Swinging outlet pipe of a drinking-water tap. Heights are from the worktop; reach is from the pipe's vertical swivel axis.
- Its foot stands in a 9.7 mm socket from z 77 to z 97 and turns freely all round.
- Two O-rings of 1.5 mm cord seal on it at z 80 and 83.5, in fixed grooves 11.9 mm in diameter.
- A fixed screw with a 2 mm dog point, its end 4.35 mm from the axis at z 88, must keep it from lifting out.
- It leaves the tap's cover through a 10.4 mm hole at z 98 to 100.
- The outlet is at least 180 mm up and 100 mm out; nothing is above 300 mm.
- 63 N may hang on the outlet. A thumb over it can bring the pipe to 5.5 bar.
- Cold drinking water, 2 L/min; 50,000 pipes a year.

O-rings in a fixed socket want a smooth, round pipe, so I use drawn 304 stainless tube, 9.5 mm with a 1.2 mm wall. That leaves the seals 1.2 mm for a 1.5 mm cord, a squeeze of 20%.

One bend of 150 degrees at 53.5 mm radius, 5.6 diameters, and a 22.5 mm nose put the outlet 111 mm out. Its lowest edge is 209 mm up and the top of the bend is at 262 mm.

The foot has a 30 degree lead so that it does not cut the O-rings. Above the seals, a groove 2.5 mm wide and 8.5 mm in diameter takes the dog point. It leaves 0.7 mm of wall and is the weakest section: of the 7.0 N m from a 63 N load about 4.4 N m remains there, and 4400 / 31 gives 142 MPa, and more at its sharp corners, so I ask for tube with a yield of 350 MPa.

The last 7.5 mm is cut to a taper ending at 8 mm, so the bore stays at 7.1 mm.

CAD program (CadQuery, mm):

```python
"""Spout."""

from math import cos, radians, sin, tan
import cadquery as cq

TUBE_D, TUBE_WALL = 9.5, 1.2  # drawn tube, yield 350 MPa or more
BEND_Z, BEND_R, BEND_ANGLE, NOSE_L = 204, 53.5, 150, 22.5
TIP_L, TIP_D = 7.5, 8  # the taper is cut and not swaged, so the bore stays the tube's
FOOT_Z = 77
FOOT_LEAD = 0.5
KEEPER_Z = 88
KEEPER_W = 2.5
KEEPER_D = 8.5
LEAD_ANGLE = 30
LEAD_SLOPE = tan(radians(LEAD_ANGLE))
NOSE = (
    cq.Location((0, -BEND_R, BEND_Z))
    * cq.Location((0, 0, 0), (1, 0, 0), BEND_ANGLE)
    * cq.Location((0, BEND_R, NOSE_L - TIP_L))
)

r, bore = TUBE_D / 2, TUBE_D / 2 - TUBE_WALL
bend_mid, bend_end = (
    (BEND_R * (cos(radians(angle)) - 1), BEND_Z + BEND_R * sin(radians(angle)))
    for angle in (BEND_ANGLE / 2, BEND_ANGLE)
)
path = (
    cq.Workplane("YZ")
    .moveTo(0, FOOT_Z)
    .lineTo(0, BEND_Z)
    .threePointArc(bend_mid, bend_end)
    .polarLine(NOSE_L - TIP_L, BEND_ANGLE + 90)
)
part = cq.Workplane("XY", origin=(0, 0, FOOT_Z)).circle(r).circle(bore).sweep(path)

# lead for the seals and groove for the screw
turned = (
    cq.Workplane("XZ")
    .polyline([
        (r - FOOT_LEAD, FOOT_Z),
        (r + FOOT_LEAD, FOOT_Z),
        (r + FOOT_LEAD, FOOT_Z + 2 * FOOT_LEAD / LEAD_SLOPE),
    ])
    .close()
    .moveTo(KEEPER_D / 2 + TUBE_WALL / 2, KEEPER_Z)
    .rect(TUBE_WALL, KEEPER_W)
    .revolve(360, (0, 0, 0), (0, 1, 0))
)
part = part.cut(turned)

# tapered tip
tip = cq.Workplane(obj=cq.Solid.makeCone(r, TIP_D / 2, TIP_L).moved(NOSE))
tip_bore = cq.Workplane(cq.Plane(NOSE)).circle(bore).extrude(TIP_L)
part = part.union(tip).cut(tip_bore)

result = part
```
